- Job: one of two lugs that hold the base pin of a hydraulic cylinder on a loader's cross beam. The cylinder tilts the hull.
- Datum: the pin's axis, x to the rear, z up.
- Beam: hollow section 100 wide, 60 high, 8 wall, outer corners 16 radius. Its rear face lies at x = -32 and its top at z = -22.
- Pin: 24.75 mm diameter. The cylinder's eye is 30 mm wide and sits between the two lugs.
- Load: the cylinder pushes with up to 35 kN and pulls with up to 23 kN, shared by the pair. It points to the rear, 11 to 27° below level.
- The welded frame can't be bored afterwards.
- Outdoors, in sand and water.
- 160 a year.

Each lug takes half of 35 kN, or 17.5 kN. In 12 mm S355 plate that presses the hole with 17.5 kN / (12 × 24.75 mm) = 59 MPa, which is easy for this steel.

The lug is laser-cut, because it is a flat profile. The 25 mm hole is reamed before welding, and the pair is set on a common pin while it is welded. The pin's 0.25 mm of play takes up what the weld still pulls.

The plate grips the beam's rear upper corner with two legs: 50 mm along the top and 48 mm down the rear face. Welds on two faces hold both the forward push and its upward part. The pull, 11.5 kN on each lug, loads the same welds the other way, to the rear and down. The inner corner has a 6 mm radius, which leaves a gap of about 4 mm over the beam's rounder corner.

Round the pin the outline has a 27 mm radius, so 14.5 mm of steel surrounds the hole.

The model, in OpenSCAD:

```openscad
// Beam lug. The origin lies on the pin's axis; x points to the rear, y is up (the brief's z), and z runs along the pin.

$fn = 96;

BEAM = [-1050, 220];
BEAM_W = 100;
BEAM_H = 60;
BEAM_R = 6;
CYLINDER_PIN = 25;
LUG_T = 12;
LUG_R = 27;
HEIGHT_BASE = [-968, 272];

eps = 0.01;

beam_at = BEAM - HEIGHT_BASE;
rear = beam_at[0] + BEAM_W / 2;
top = beam_at[1] + BEAM_H / 2;

module beam_section() {
    translate(beam_at)
        offset(r = BEAM_R)
            square([BEAM_W - 2 * BEAM_R, BEAM_H - 2 * BEAM_R], center = true);
}

// The outline drawn taut round the pin's boss and the lug's ends on the beam's top and rear.
module outline() {
    difference() {
        hull() {
            circle(LUG_R);
            polygon([
                [rear, top - 48],
                [rear + 14, top - 48],
                [rear - 50, top + 12],
                [rear - 50, top]
            ]);
        }
        beam_section();
    }
}

difference() {
    linear_extrude(LUG_T, center = true)
        outline();
    cylinder(d = CYLINDER_PIN, h = LUG_T + 2 * eps, center = true);
}
```
